- A rubber track runs over a drive shaft. This part carries the plain disc under the belt's inner edge and keeps its distance from the driven hub.
- All positions are from the end next to the inner shaft bearing, z = 0, where the part butts on the bearing's ring.
- At z = 76 it butts on the hub.
- Shaft diameter 30 mm. An 8 × 7 key, 56 mm long, is centred at z = 38 and stands 3 mm proud.
- The disc is nylon, bore 50 mm, and lies from z = 6 to z = 20. It swells when wet and must not wander.
- Belt load on the disc: at most 1.5 kN, radial. The driving torque does not pass through here.
- Mud and water reach it.
- Needed: 80 a year.

With no driving torque to carry, this piece needs no flange. I make it from 56 mm bar of 6061-T6 and leave the outside as it comes. Only the bore, the ends and the disc's seat are turned.

The seat is a land of 50.1 mm, 20 mm long, so the disc goes on with a light press and meets a 3 mm shoulder. At 1.5 kN the pressure on the seat is 1,500 / (50 × 14) = 2.1 MPa. A groove from z = 3.85 to z = 6, 47 mm in diameter, takes a circlip that holds the disc when swelling has loosened it.

The keyway is broached over the full 76 mm, since a broach has to run out. The key makes the sleeve turn with the shaft, so the bore can't creep and wear. It doesn't hold the disc: only the press fit turns that. Once swelling has loosened it, the circlip still keeps it in place along the sleeve, but it can creep round its seat, so that is where to look for wear. Both bore ends have a 0.5 mm lead to slide over the shaft.

CAD program (CadQuery, mm):

```python
"""Drive sleeve."""

import cadquery as cq

LEAD = 0.5  # lead-in chamfer
DRUM_D = 56
DISC_SEAT = 50
DISC_SEAT_L = 20
DISC_T = 14
GROOVE_D = 47
GROOVE_W = 2.15
DISC_IN = DISC_SEAT_L - DISC_T  # from the sleeve's end at z = 0
HUB_START = 76
GRIP = 0.1
SHAFT_D = 30
KEY = (8, 7, 4)

LAND_D = DISC_SEAT + GRIP

# Half the section of the turned piece, as (radius, z)
profile = [
    (SHAFT_D / 2 + LEAD, 0),
    (LAND_D / 2 - 1, 0),
    (LAND_D / 2, 1),
    (LAND_D / 2, DISC_IN - GROOVE_W),
    (GROOVE_D / 2, DISC_IN - GROOVE_W),
    (GROOVE_D / 2, DISC_IN),
    (LAND_D / 2, DISC_IN),
    (LAND_D / 2, DISC_SEAT_L),
    (DRUM_D / 2 - LEAD, DISC_SEAT_L),
    (DRUM_D / 2, DISC_SEAT_L + LEAD),
    (DRUM_D / 2, HUB_START - LEAD),
    (DRUM_D / 2 - LEAD, HUB_START),
    (SHAFT_D / 2 + LEAD, HUB_START),
    (SHAFT_D / 2, HUB_START - LEAD),
    (SHAFT_D / 2, LEAD),
]
sleeve = cq.Workplane("XZ").polyline(profile).close().revolve(360, (0, 0), (0, 1))

# A keyway through the open sleeve, toward x.
keyway_depth = SHAFT_D / 2 + KEY[1] - KEY[2] + 0.3
keyway = cq.Workplane("XY").box(keyway_depth, KEY[0], HUB_START, centered=(False, True, False))

result = sleeve.cut(keyway)
```
